- Carries drive from one wheel axle of a pipe crawler to the next, so that both turn the same way.
- Meshes on two opposite sides with equal spur gears: module 1.25, 58 teeth, 20 degrees. Their axes are 72.5 mm from this one.
- Heights from the gear pocket's floor: the mating teeth stand from 2 to 10 mm, and the lid lies at 11 mm. The pocket's wall has a radius of 38.5 mm.
- Turns on a bronze bush, 14 mm outside and 10 mm long, on a fixed 10 mm pin.
- Peak tooth load is 469 N in each mesh, in either direction; the two add up to 938 N on the bush.
- Runs in grease at 50 rpm, sealed from sewage. Weight matters.
- 600 a year.

The axle distance leaves no choice of size: 72.5 mm between equal pitch circles means 58 teeth again. I match the 8 mm face of the neighbours. Tooth bending is then 469 / (8 × 1.25 × 0.42) = 112 MPa, which pre-hardened 42CrMo4 bears in both directions. It is hobbed in that state, so no heat treatment distorts it afterward.

The bush carries 938 / (10 × 10) = 9.4 MPa. A 22 mm hub stands 1.2 mm out toward the pocket's floor. It lengthens the bore to 9.2 mm and keeps the teeth off the floor. The bore's other end has a 0.4 mm chamfer, to start the bush.

Six 14 mm holes on a 46 mm circle take out about 58 g. They leave 4.7 mm of rim under the tooth roots, nearly four modules. The teeth are thinned by 0.12 mm for backlash.

The part in build123d (millimetres):

```python
"""Idler gear. z runs along its axis toward the lid, from the crawler's centre plane: the pocket's floor lies at z = 39."""

import math
from build123d import *

X, Y, Z = (1, 0, 0), (0, 1, 0), (0, 0, 1)
SIDES = (-1, 1)
CUT = Mode.SUBTRACT


def polar(radius, count, first=0):
    """Points evenly spaced on a circle."""
    turns = [math.radians(first + 360 * k / count) for k in range(count)]
    return [(radius * math.cos(t), radius * math.sin(t)) for t in turns]


HULL_Y = 50
GEAR_FLOOR = 39
GEAR_M, GEAR_Z, GEAR_IN, GEAR_OUT, BACKLASH = 1.25, 58, 41, 49, 0.12
GEAR_HOLES, GEAR_HOLE_D = polar(23, 6, 30), 14


def corners(points):
    """The lines and arcs of an outline, each as (start, middle of an arc or None, end)."""
    turns = []
    for before, here, after in zip(points[-1:] + points[:-1], points, points[1:] + points[:1]):
        p, size = Vector(*here[:2]), here[2] if len(here) > 2 else 0
        if not size:
            turns.append((p, None, p))
            continue
        a, b = (Vector(*before[:2]) - p).normalized(), (Vector(*after[:2]) - p).normalized()
        half = math.radians(a.get_angle(b)) / 2
        leg = size / math.tan(half) if size > 0 else -size
        middle = p + (a + b).normalized() * (size / math.sin(half) - size) if size > 0 else None
        turns.append((p + a * leg, middle, p + b * leg))
    runs = [run for turn, after in zip(turns, turns[1:] + turns[:1]) for run in (turn, (turn[2], None, after[0]))]
    return [run for run in runs if (run[0] - run[2]).length > 1e-6]


def outline(shape):
    """A face in the XY plane, from a list of corners."""
    if isinstance(shape, Face):
        return shape
    return Face(Wire([Edge.make_line(a, b) if middle is None else Edge.make_three_point_arc(a, middle, b) for a, middle, b in corners(list(shape))]))


def plane(axis, level):
    """The sketch plane across an axis: y and z across x, x and z across y, x and y across z."""
    return {X: Plane.YZ.offset(level), Y: Plane.XZ.offset(-level), Z: Plane.XY.offset(level)}[axis]


def prism(axis, start, end, shape, mode=Mode.ADD):
    """Extrudes an outline along an axis."""
    return extrude(plane(axis, min(start, end)) * outline(shape), abs(end - start), dir=axis, mode=mode)


def turned(section, mode=Mode.ADD):
    """Revolves a section of (radius, z) about z."""
    return revolve(Plane.XZ * outline(section), Axis.Z, mode=mode)


def at(point, way=Z, spin=0, first=None):
    """The place whose z points along way; its x points up if way lies along x, and else along x."""
    return Location(Plane(point, x_dir=first or (Z if way[0] else X), z_dir=way)) * Rot(0, 0, spin)


def holes(section, way, points):
    """Sinks holes of a section of (radius, depth) at points, along way."""
    tool = Solid.revolve(Plane.XZ * outline([(0, section[0][1]), *section, *([(0, section[-1][1])] if section[-1][0] else [])]), 360, Axis.Z)
    add([at(p, way) * tool for p in points], mode=CUT)


def plain(d, depth):
    return [(d / 2, 0), (d / 2, depth)]


def half_tooth(r, module, teeth, backlash):
    """Half the angle that a 20 degree involute tooth takes at radius r."""
    pitch, pressure = module * teeth / 2, math.radians(20)
    roll = math.acos(min(1, pitch * math.cos(pressure) / r))
    return (math.pi * module / 2 - backlash) / (2 * pitch) + math.tan(pressure) - pressure - math.tan(roll) + roll


def toothed(module, teeth, backlash=BACKLASH, turn=0, tip=None):
    """The outline of a spur gear with a tooth on x."""
    pitch = module * teeth / 2
    root, tip = pitch - 1.25 * module, tip or pitch + module
    foot = max(root, pitch * math.cos(math.radians(20)))
    edges = []
    for k in range(teeth):
        def point(r, side, k=k):
            angle = math.radians(turn) + 2 * math.pi * k / teeth + side * half_tooth(r, module, teeth, backlash)
            return r * math.cos(angle), r * math.sin(angle)
        for side in SIDES:
            edges.append(Edge.make_three_point_arc(point(foot, side), point((foot + tip) / 2, side), point(tip, side)))
            if foot > root:
                edges.append(Edge.make_line(point(root, side), point(foot, side)))
        edges += [Edge.make_line(point(tip, -1), point(tip, 1)), Edge.make_line(point(root, 1), point(root, -1, k + 1))]
    return Face(Wire(edges))


def level(points, z):
    return [(x, y, z) for x, y in points]


GEAR_TIP = GEAR_M * (GEAR_Z + 2) / 2
IDLER_GEAR = [(7, GEAR_FLOOR + 0.8), (11, GEAR_FLOOR + 0.8), (11, GEAR_IN), (GEAR_TIP, GEAR_IN), (GEAR_TIP, GEAR_OUT), (7, GEAR_OUT, -0.4)]

with BuildPart() as gear:
    turned(IDLER_GEAR)
    prism(Z, GEAR_FLOOR, HULL_Y, toothed(GEAR_M, GEAR_Z), Mode.INTERSECT)
    holes(plain(GEAR_HOLE_D, GEAR_OUT - GEAR_IN), Z, level(GEAR_HOLES, GEAR_IN))

result = gear.part
```
